Under the camera of a small quadcopter, cooling air leaves the hull through a hole in the wall behind the camera. This part hoods the hole and lets the air out forward. 300 a year.

Datum: ground z 0, centre plane x 0, front of the wall y 0, forward positive.

- The wall is 1.5 thick and flat to x ±15.5. It then slants 9 forward, to side walls at about x ±26. It leans by 0.7°: its front is at y 0 at z 44.5, and at y -0.5 at z 4.
- The hole is 12 wide at its top, z 26, and widens by 3° a side to its open bottom. At z 5.5 it is 14.1 wide, and there it runs on into the belly, which is 1.5 thick, back to y -2.9.
- The hull's belly behind has half widths of 19.0 at z 4, 20.8 at z 5.2, 22.6 at z 8.7 and 24.6 at z 11.5. Carry this outline on.
- The camera sweeps a radius of 36 about an axis at y 36, z 59.
- A fan moves 1 litre a second; part of it leaves here.
- Fingers and gravel must stay out. Dry use, 0 to 40 °C.

It is a hollow hood with undercuts and fine slits, and 300 a year don't pay for a tool, so I print it in PA12 powder with 1.5 mm walls.

The outside carries on the belly's bevels. The front stands about 13 mm ahead of the wall in the middle and 15 at the sides. From z 20 the roof slopes back to meet the wall at z 30. Its nearest points, in the side corners, are about 40 mm from the camera's axis, so the 36 mm sweep stays clear.

Seven slits, 1 mm wide and slanted at 46°, fill a patch 18 x 8.5 mm. They open about 65 mm² and keep out gravel and fingertips. The webs between them are about 1.2 mm.

The back is open to the hole. A flat tongue, 1.5 mm thick, runs into the hole's open bottom with 0.3 mm of play a side. It closes the belly there and centres the hood while the glue sets.

The model, in build123d:

```python
"""Chin. A hood with slanted air slits. Here y runs to the tail, and the brief's y 0 is at y -76."""

import functools
import math
from build123d import *

SUB = Mode.SUBTRACT
WALL, DRAFT = 1.5, math.tan(math.radians(0.7))  # wall of the hull and of this hood; taper of the hull's walls
SHUT_OFF = math.tan(math.radians(3))  # by which each side of the hole widens downward
PLAY = 0.3  # at each side of a printed piece that slides or drops in
NOSE = -133
SEAM = 44.5
BELLY = 4
CHEEK_IN = 25.7
DECK = 84.5
RECESS_BACK, RECESS_FLAT, RECESS_CORNER = -76, 15.5, 9
CHIN_FRONT, CHIN_HOLLOW, CHIN_TOP, CHIN_ROOT = -89, 2, 20, 30  # the chin juts into the recess, under the camera; its front is a little hollow
CHIN_NOTCH = (6, 26)  # half width and top of the airway from the hull into the chin
KEEL_TIERS = [(BELLY, 19.5), (5.2, 21.3), (8.7, 23), (11.5, 25), (14.1, 28.3), (18.5, 28.4)]  # of the belly: height, half width before lean() is taken off
FLOOR = BELLY + WALL
CHIN_SLITS, CHIN_SLIT_W, CHIN_SLIT_PITCH, CHIN_PATCH = 7, 1, 3, (18, 8.5, 14)  # patch: width, height, middle


def block(x, y, z, mode=Mode.ADD):
    """A box between two values on each axis."""
    (x0, x1), (y0, y1), (z0, z1) = sorted(x), sorted(y), sorted(z)
    add(Solid.make_box(x1 - x0, y1 - y0, z1 - z0, Plane((x0, y0, z0))), mode=mode)


def polygon(points, radius=0):
    """A flat face through points in space, its corners rounded."""
    face = Face(Wire.make_polygon(points))
    return face.fillet_2d(radius, face.vertices()) if radius else face


def inset(points, by):
    """An anticlockwise outline with each side moved inward."""
    moved = []
    for a, b, c in zip(points[-1:] + points[:-1], points, points[1:] + points[:1]):
        u, v = (Vector(b) - Vector(a)).normalized(), (Vector(c) - Vector(b)).normalized()
        moved.append((Vector(b) + Vector(-u.Y - v.Y, u.X + v.X) * (by / (1 + u.dot(v)))))
    return [(p.X, p.Y) for p in moved]


def lean(z):
    """How far the taper has set a wall of the body back at this height."""
    return abs(z - SEAM) * DRAFT


def both(half):
    """A whole outline from its right half."""
    return half + [(-x, y) for x, y in reversed(half) if x]


def faceted(outlines, radius):
    """A solid through outlines in space. Facets are flat where their corners allow, and ruled elsewhere."""
    loft = Solid.make_loft([polygon(points, radius).outer_wire() for points in outlines], ruled=True)
    faces = [Face(face.outer_wire()) if face.geom_type != GeomType.PLANE and face.is_planar else face for face in loft.faces()]
    return Solid(Shell(faces)).fix()


def tiered(tiers, radius=0):
    """Through outlines in plan, each at its height."""
    return faceted([[(x, y, z) for x, y in points] for z, points in tiers], radius)


def ringed(rows, radius=0):
    """Through outlines of (x, z), each at its y."""
    return faceted([[(x, y, z) for x, z in points] for y, points in rows], radius)


def recess_plan(back, wall=0):
    return inset(both([(CHEEK_IN + 9, NOSE - 8), (CHEEK_IN, NOSE + 1), (CHEEK_IN, back - RECESS_CORNER), (RECESS_FLAT, back)]), -wall)


@functools.cache
def recess(wall=0):
    """The camera's bay between the side walls."""
    return tiered([(z, recess_plan(RECESS_BACK, wall + lean(z))) for z in (-2, SEAM, DECK + 5)], 2 + wall)


def chin_skin(wall=0):
    """The belly's outline, run on into the recess and roofed by a slope."""
    half, roof = CHEEK_IN - 0.1, CHIN_ROOT + 2
    section = inset(both([*((x - lean(z), z) for z, x in KEEL_TIERS if x < half), (half, 12.4), (half, roof)]), wall)
    ahead = [(0, CHIN_FRONT), (CHIN_TOP - wall / 2, CHIN_FRONT), (roof + 2 - wall / 2, RECESS_BACK + 4 * (RECESS_BACK - CHIN_FRONT) / (CHIN_ROOT - CHIN_TOP))]
    with BuildPart() as skin:
        add(ringed([(y, section) for y in (CHIN_FRONT - CHIN_HOLLOW + wall, RECESS_BACK + 2 + wall)]))
        add(tiered([(z, recess_plan(back, wall + 0.4)) for z, back in ahead], 2 + wall), mode=SUB)
    return skin.part


flare = (CHIN_NOTCH[1] - FLOOR) * SHUT_OFF
half = CHIN_NOTCH[0] + flare - PLAY
with BuildPart() as chin:
    add(chin_skin())
    add(chin_skin(WALL), mode=SUB)
    add(recess(), mode=Mode.INTERSECT)
    block((-half, half), (RECESS_BACK - 1, RECESS_BACK + WALL + flare), (BELLY, FLOOR))  # tongue that locates it in the airway
    with BuildSketch(Plane.XZ.offset(-CHIN_FRONT - WALL - 0.7)):
        with Locations((0, CHIN_PATCH[2])):
            with GridLocations(CHIN_SLIT_PITCH, 0, CHIN_SLITS, 1):
                Rectangle(16, CHIN_SLIT_W, rotation=46)
            RectangleRounded(*CHIN_PATCH[:2], 2, mode=Mode.INTERSECT)
    extrude(amount=WALL + 2, mode=SUB)

result = chin.part
```
